Feet must stay out of the front of our rotary mower's deck, and stones must stay in. This part closes that front.

Measure from the vertical cutter shaft and the blades' lower face. The blades sweep a circle of 520 mm. The deck's side skirts have their inner faces 271 mm left and right of the shaft, and at this height they begin at least 80 mm ahead of it; the guard is fixed to them. A separate flat stiffener will follow its upper edge.

The frame's cross wall stands 279 mm ahead of the shaft and ends 46 mm above the blades at the middle cutting height. From there the deck can rise 48 mm and sink 34 mm. It moves up to 4 mm toward the wall while lifting.

ISO 5395-2 asks that the guard reach 3 mm below the blades. Driving against a fixed stone presses it with 800 N. Yearly quantity: 400.

The room at the front is a band between the blade tips at 260 mm and the wall at 279 mm, less 4 mm of deck movement. A curved strip fits it: outside radius 271 mm, in 2.7 mm S235. Its inner face clears the tips by 8.3 mm, and at least 4 mm remain to the wall.

The strip is 90 mm high. It starts 4 mm below the blades, where 3 mm is required, and ends 86 mm above them. At the middle cutting height it laps the wall by 40 mm.

The lowest cut sets that height. There the deck hangs 34 mm lower and the wall ends 80 mm above the blades, so the strip still laps it by 6 mm. A strip of 50 mm would only be level with the wall's lower edge at the middle height, and at the lowest cut a slot of 34 mm would open under the wall, where stones can fly out.

The flat piece's designer is asked to set it 46 mm above the blades, against the strip's inner face, and to draw its outer edge in by 2.7 mm all along, to a radius of 268.3 mm in the curve. It then lies 50 mm above the strip's lower edge, where a stone pushes; on the upper edge it would lie 90 mm above it and stiffen it less.

The arc covers 60° to each side. From there the strip runs on straight, along the tangent, until it meets the skirts about 70 mm ahead of the shaft. A stone's push thus goes round the curve into both skirts, and the flat piece inside the curve stiffens the strip.

The blank is a plain rectangle about 711 mm long, laser-cut and rolled to one radius. Its ends stay square, as the program draws them: the outer edge touches the skirt, and the weld fills the 2.3 mm left at the inner one. It needs no tool of its own.

CAD program (CadQuery, mm):

```python
"""Front guard. x = y = 0 is the cutter shaft, x to the machine's left and y to its rear; z = 0 is the strip's lower edge, 4 below the blades' lower face."""

import math
import cadquery as cq


def sin(degrees):
    return math.sin(math.radians(degrees))


def cos(degrees):
    return math.cos(math.radians(degrees))


T_DECK = 2.66
DECK_HALF = 274
CUT_WIDTH = 520
FRONT_GUARD_R = CUT_WIDTH / 2 + 11
FRONT_GUARD_ARC = 60
FRONT_GUARD_H = 90  # laps the frame's cross wall by 6 at the lowest cut


def guard_leg(radius):
    """How far the straight runs on from the end of an arc of that radius, to the skirt."""
    return (DECK_HALF - T_DECK - radius * sin(FRONT_GUARD_ARC)) / cos(FRONT_GUARD_ARC)


def guard_edge(radius, leg):
    """An arc about the cutter shaft with a straight at each end, from the machine's left to its right."""
    arc_x, arc_y = radius * sin(FRONT_GUARD_ARC), -radius * cos(FRONT_GUARD_ARC)
    x, y = arc_x + leg * cos(FRONT_GUARD_ARC), arc_y + leg * sin(FRONT_GUARD_ARC)
    return [(x, y), (arc_x, arc_y), (0, -radius), (-arc_x, arc_y), (-x, y)]


leg = guard_leg(FRONT_GUARD_R)
outer = guard_edge(FRONT_GUARD_R, leg)
inner = guard_edge(FRONT_GUARD_R - T_DECK, leg)[::-1]

# a rolled strip from skirt to skirt: it keeps feet out and stones in
result = (
    cq.Workplane("XY")
    .moveTo(*outer[0])
    .lineTo(*outer[1])
    .threePointArc(outer[2], outer[3])
    .lineTo(*outer[4])
    .lineTo(*inner[0])
    .lineTo(*inner[1])
    .threePointArc(inner[2], inner[3])
    .lineTo(*inner[4])
    .close()
    .extrude(FRONT_GUARD_H)
)
```
